- When a circuit breaker closes, a vertical plunger rises 37 mm and pushes up the auxiliary switch in its cell. This part is the end that touches the switch.
- The switch needs a round head 38 mm across with a flat top.
- Datum: the plunger's shoulder. Above it stands an M12 stud, 36 mm long and threaded from 4 mm up.
- At rest the face must be 55 mm above the shoulder. It must be settable by 5 mm either way to suit the cell, and then locked by an M12 nut 10.8 mm high.
- Load: 100 N downward from the switch, applied quickly at each closing.
- Indoor, still air.
- 150 a year.

The switch asks for a 38 mm head whose height can be set, so this is a plain round piece that screws onto the plunger's stud. It is turned from free-cutting steel and zinc plated. 100 N is little for an M12 thread, so nothing stronger is needed.

The head is 39 mm long. With its face 55 mm above the shoulder, its underside stands at 16 mm. The lock nut takes 10.8 mm of that, and the other 5.2 mm lets the head be screwed down.

In the middle setting the stud enters by 20 mm. Raised 5 mm, the head still holds 15 mm of it, more than the thread's diameter. Lowered fully, it takes in 25.2 mm, so the hole is 30 mm deep with 26 mm of thread. The hole is blind, which leaves 9 mm of solid steel under an unbroken face. Both rims have a 1 mm chamfer.

CAD program (CadQuery, mm):

```python
"""Plunger head. Screwed on to suit the cell's auxiliary switch, and locked by the nut under it.
z = 0 is the head's underside, 16 mm above the plunger's shoulder in the middle setting."""

import cadquery as cq

PLUNGER_HEAD_D = 38
PLUNGER_HEAD_Z = (1158, 1197)  # underside and face above the floor, at rest; only their difference counts here
PLUNGER_HEAD_HOLE = 30

# A round bar along z with both ends chamfered.
result = (
    cq.Workplane("XY")
    .circle(PLUNGER_HEAD_D / 2)
    .extrude(PLUNGER_HEAD_Z[1] - PLUNGER_HEAD_Z[0])
    .edges("%CIRCLE")
    .chamfer(1)
    .faces("<Z")
    .workplane()
    .hole(12, PLUNGER_HEAD_HOLE)
)
```
